Two fuel cell casings hang under the aircraft's hub, and the payload hangs from them. Each casing has four of these posts. It must be held softly, but must not swing.

Heights are measured down from the underside of the hub plate, which is 3 mm thick with a 5.5 mm hole for an M5 screw. The casing's lip and a stiffener on it lie from 60 to 66.5 mm down, with a common 10 mm hole. A rubber ring goes above and another below them: 22 mm outside, 8.2 mm bore, 5 mm thick, to be squeezed to 4.2 mm. A 22 mm cap, 2.5 mm thick, closes the lower ring with an M5 screw; its 5.5 mm hole is chamfered by 0.3 mm.

The rubber insulates the casing, so at one post of each casing a strap bonds it to the hub. The strap is screwed to the side of the post, 25 mm down.

In a hard landing one post carries 600 N downward. It is in the weather. Yearly need: 240.

To keep the casing from swinging, the post is screwed hard to the hub and all the softness is left at the lip. It is turned from 6061-T6 bar and tapped M5 from both ends.

The shank is 18 mm across, for a broad seat on the plate. It ends in a 22 mm shoulder, 3 mm thick, that covers the upper rubber ring; the shoulder's lower face is 55.8 mm down. Below it an 8 mm neck runs through rings and lip, with 1 mm of air all round in the 10 mm hole, so metal doesn't touch metal.

The neck is 14.9 mm long: 4.2 + 6.5 + 4.2. The cap stops on its end, so the rubber is squeezed by the right amount as long as that end isn't crushed. Between the chamfers only a ring from 6.1 to 7.2 mm across bears, 11.5 mm². At 5 N m the screw would pull with about 5000 N, or 435 MPa, and 6061-T6 yields at 276 MPa. It therefore gets 2 N m and threadlocker: about 2000 N, or 174 MPa, and still well over the 600 N of a landing.

The weakest section is the neck round its thread: 600 N on 30.6 mm² is 20 MPa. The M5 threads are 12 mm deep. The post is anodised.

A plain round post would have no place for the bonding strap, and its coat would insulate it. The shank therefore has a flat 25 mm down, 1.2 mm deep, 9 mm wide and 12 mm high, with an M4 thread 8 mm deep in it for the strap's eyelet. They leave about 200 mm² of the shank, far more than the neck has. All posts are alike, so any of them can take the strap. Flat, thread and the post's top face are masked from the anodising. The hub plate is anodised too, so its designer is asked to mask its underside, 18 mm across, where the strap's post sits. The bare faces get a conductive chromate coat against the weather.

The part in build123d (millimetres):

```python
"""Hanger. z points up from the middle of the hub; the underside of the hub plate, from which the brief measures down, lies at z = -35."""

from collections import defaultdict, namedtuple
from build123d import *

PLATE_T, HUB_GAP = 3, 64
HUB_IN = HUB_GAP / 2
HUB_OUT = HUB_IN + PLATE_T
CASE_TOP = -100
SHEET_T = 1.5
G18, G18_PITCH = 9.728, 0.907  # G1/8
TIE_T = 5
MOUNT_D = 22
MOUNT_SQUEEZED = 4.2
UP, DOWN = (0, 0, 1), (0, 0, -1)
BASE = (Align.CENTER, Align.CENTER, Align.MIN)
PITCH = {3: 0.5, 4: 0.7, 5: 0.8, 6: 1, 8: 1.25, G18: G18_PITCH}
CORE = {3: 2.5, 4: 3.3, 5: 4.2, 6: 5, 8: 6.8, G18: 8.8}
Bore = namedtuple("Bore", "kind d depth at along blind", defaults=(DOWN, False))  # kind: drill, tap, ream or flat (a counterbore)


def toward(origin, way, x=None):
    """A place whose z points along way."""
    return Location(Plane(origin, x_dir=x, z_dir=way))


def bore(holes):
    """Cuts holes into the part being built. A blind thread has three pitches of core hole under it."""
    sizes = defaultdict(list)
    for h in holes:
        place = toward(h.at, h.along)
        sizes[h.d, h.depth].append(place)
        if h.kind == "tap" and h.blind:
            sizes[CORE[h.d], h.depth + 3 * PITCH[h.d]].append(place)
    for (d, depth), places in sizes.items():
        with Locations(places):
            Cylinder(d / 2, depth, align=BASE, mode=Mode.SUBTRACT)


def chamfered(profile):
    """The corners (r, z) of a turned profile that is given as (diameter, z) or (diameter, z, chamfer)."""
    points, out = [Vector(p[0] / 2, p[1]) for p in profile], []
    for k, p in enumerate(points):
        c = profile[k][2] if len(profile[k]) > 2 else 0
        ends = [p + (q - p).normalized() * c for q in (points[k - 1], points[(k + 1) % len(points)])] if c else [p]
        out += [(round(e.X, 4), round(e.Y, 4)) for e in ends]
    return out


def turned(profile):
    """Revolves a profile about z into the part being built."""
    with BuildSketch(Plane.XZ) as half:
        Polygon(*chamfered(profile), align=None)
    revolve(half.sketch, Axis.Z)


HANGER_D, HANGER_SHOULDER, HANGER_FOOT = 18, CASE_TOP + TIE_T + MOUNT_SQUEEZED, CASE_TOP - SHEET_T - MOUNT_SQUEEZED  # screwed hard to the hub; the rubber is at the casing, so it can't swing
HANGER = [(0, HANGER_FOOT), (8, HANGER_FOOT, 0.4), (8, HANGER_SHOULDER), (MOUNT_D, HANGER_SHOULDER, 0.5), (MOUNT_D, HANGER_SHOULDER + 3, 0.5), (HANGER_D, HANGER_SHOULDER + 3), (HANGER_D, -HUB_OUT, 0.5), (0, -HUB_OUT)]
STRAP_AT, STRAP_FLAT_H = (HANGER_D / 2 - 1.2, 0, -HUB_OUT - 25), 12  # a flat for the bonding strap's eyelet; flat, thread and top face are masked from the anodising
HANGER_HOLES = [Bore("tap", 5, 12, (0, 0, -HUB_OUT), DOWN, True), Bore("tap", 5, 12, (0, 0, HANGER_FOOT), UP, True), Bore("tap", 4, 8, STRAP_AT, (-1, 0, 0), True)]
profile = HANGER
holes = HANGER_HOLES

with BuildPart() as part:
    turned(profile)
    with Locations(STRAP_AT):
        Box(HANGER_D, HANGER_D, STRAP_FLAT_H, align=(Align.MIN, Align.CENTER, Align.CENTER), mode=Mode.SUBTRACT)
    bore(holes)

result = part.part
```
